Design the neck of a robot welding torch: it carries current, gas and wire from the shock sensor to the tip holder, and holds the tip in place. The torch must lean 30° to the sensor's axis.

Rear end: it butts in a 16 mm socket, 24 mm deep, which is squeezed on it for the current. A key in the socket, 4 mm wide and 12 mm long, reaches 1.5 mm into the neck, at 90° to the plane of the lean: on the left, seen from the sensor with the torch leaning down. A 9.7 mm gas spigot enters the neck by 11 mm, with a 1.5 mm O-ring in a groove 7.6 mm in diameter. From 24.5 to 41 mm an insulating bush is bonded on.

Front end: the tip holder has a spigot 9.9 mm across and 10 mm long, to be brazed in. A 4 mm wire liner runs right through, with the gas round it.

270 A at 60 % duty, close to the arc. 3,000 a year.

One copper tube can do all three jobs. The socket sets 16 mm outside and the two spigots set a 10 mm bore, so the wall is 3 mm. That gives 122 mm² of copper. At 270 × √0.6 = 209 A continuous it carries 1.7 A/mm² and adds about 1 W of heat. The liner leaves a 3 mm gap all round for the gas.

The tube is bent once, by 30° on a 60 mm radius, nearly four times its diameter. Straight runs of 65 mm behind and 36 mm in front keep the bend clear of socket, bush and brazed spigot.

A keyway 1.5 mm deep is milled at the rear, square to the plane of the bend, so a new neck points the same way as the old one. The rear mouth opens at 18° over 2 mm, to 11.3 mm. The O-ring, 10.6 mm over its cord, enters without being cut and is then squeezed by a fifth.

The model, in FreeCAD:

```python
"""Torch neck."""

import math
import FreeCAD as App
import Part
from FreeCAD import Vector


NECK = 16
NECK_WALL = 3
NECK_RUNS = (65, 36)
NECK_BEND = 60
NECK_ANGLE = 30
NECK_KEY, NECK_KEY_LONG, NECK_KEY_DEEP = 4, 12, 1.5  # the neck butts in the spindle's slit socket, on a key
NECK_MOUTH, NECK_MOUTH_ANGLE = 2, 18  # lead-in for the O-ring, to ISO 3601-2


def bent_rod(diameter):
    """A solid rod along the line of the torch's neck."""
    radius = diameter / 2
    angle = math.radians(NECK_ANGLE)
    start = Vector(0, 0, NECK_RUNS[0])
    centre = Vector(0, -NECK_BEND, NECK_RUNS[0])
    end = centre + Vector(0, math.cos(angle), math.sin(angle)) * NECK_BEND
    way = Vector(0, -math.sin(angle), math.cos(angle))

    straight = Part.makeCylinder(radius, NECK_RUNS[0])
    disc = Part.Face(Part.Wire(Part.makeCircle(radius, start)))
    bend = disc.revolve(centre, Vector(1, 0, 0), NECK_ANGLE)
    last = Part.makeCylinder(radius, NECK_RUNS[1], end, way)
    return straight.multiFuse([bend, last]).removeSplitter()


def bent_tube(outside, bore):
    """A tube along the line of the torch's neck."""
    return bent_rod(outside).cut(bent_rod(bore))


def neck_key():
    """The key in the spindle's socket, in the frame of the neck."""
    x = NECK / 2 - NECK_KEY_DEEP
    deep = NECK_KEY_DEEP + 1
    radius = NECK_KEY / 2
    z = NECK_KEY_LONG - radius
    key = Part.makeBox(deep, NECK_KEY, 2 * z, Vector(x, -radius, -z))
    ends = [Part.makeCylinder(radius, deep, Vector(x, 0, h), Vector(1, 0, 0)) for h in (-z, z)]
    return key.multiFuse(ends).removeSplitter()


bore = NECK / 2 - NECK_WALL
mouth = Part.makeCone(bore + NECK_MOUTH * math.tan(math.radians(NECK_MOUTH_ANGLE)), bore, NECK_MOUTH)
neck = bent_tube(NECK, 2 * bore).cut(neck_key()).cut(mouth)

result = neck.removeSplitter()
Part.show(result)
```
